Please design the cross-member that carries the cutting bed inside our waterjet tank. It lies across two steel posts, whose tops are 60 x 25 mm and have an M12 thread 28 deep, at 925 mm either side of the middle. Four M12 jack studs stand on it at 275 and 825 mm either side of the middle and pass right through, with a nut above and below. With the bed full, each inner stud presses down with 5.3 kN and each outer one with 3.5 kN on average.

A 5 mm wear plate, 100 wide, lies on top. The shoes on the studs begin 115 mm above the post tops, and the wear plate and an 11 mm nut must fit under them too. The tank is 2240 mm wide inside. The member stands under water with garnet in it for years. We need 240 a year.

This is a beam on two supports 1850 mm apart, and it is always wet. Square tube 80 x 80 x 5 in S235 leaves 35 mm under the shoes, enough for the wear plate and nut. The moment at an inner stud is 5.3 kN x 650 + 3.5 kN x 100 = 3.8 kN m. With the 13.5 mm hole taken out of both walls the section modulus is about 28,000 mm3, so the stress is 136 MPa against a yield of 235. The sag under full load is about 5 mm, which I accept for a bed that is reset to the plate.

The tube is sawn to 1950 mm, which runs 50 mm past each post screw. Six holes go straight through top and bottom: four for the studs, two for long M12 screws into the posts. The ends stay open so that hot-dip zinc reaches the inside as well, and the piece is bolted, since welding would burn the zinc off.

The part in CadQuery (millimetres):

```python
"""Bed bearer."""

import cadquery as cq

BOX, BOX_WALL = 80, 5  # square tube: side and wall
BED_POST_Y = 925
BEARER_L = 1950
CARRIER_Y = (275, 825)
CLEAR = {3: 3.4, 4: 4.5, 5: 5.5, 6: 6.6, 8: 9, 12: 13.5, 16: 18, 20: 22}
BOTH = (-1, 1)


def rounded_bar(side, radius, length):
    return (
        cq.Workplane("YZ")
        .rect(side, side)
        .extrude(length / 2, both=True)
        .edges("|X")
        .fillet(radius)
    )


BEARER_HOLES = [s * y for y in (*CARRIER_Y, BED_POST_Y) for s in BOTH]


def square_tube(length):
    outer = rounded_bar(BOX, 2 * BOX_WALL, length)
    inner = rounded_bar(BOX - 2 * BOX_WALL, BOX_WALL, length)
    return outer.cut(inner)


# galvanised inside and out, and bolted on
bearer = (
    square_tube(BEARER_L)
    .faces(">Z")
    .workplane(origin=(0, 0, 0))
    .pushPoints([(x, 0) for x in BEARER_HOLES])
    .hole(CLEAR[12])
)

result = bearer
```
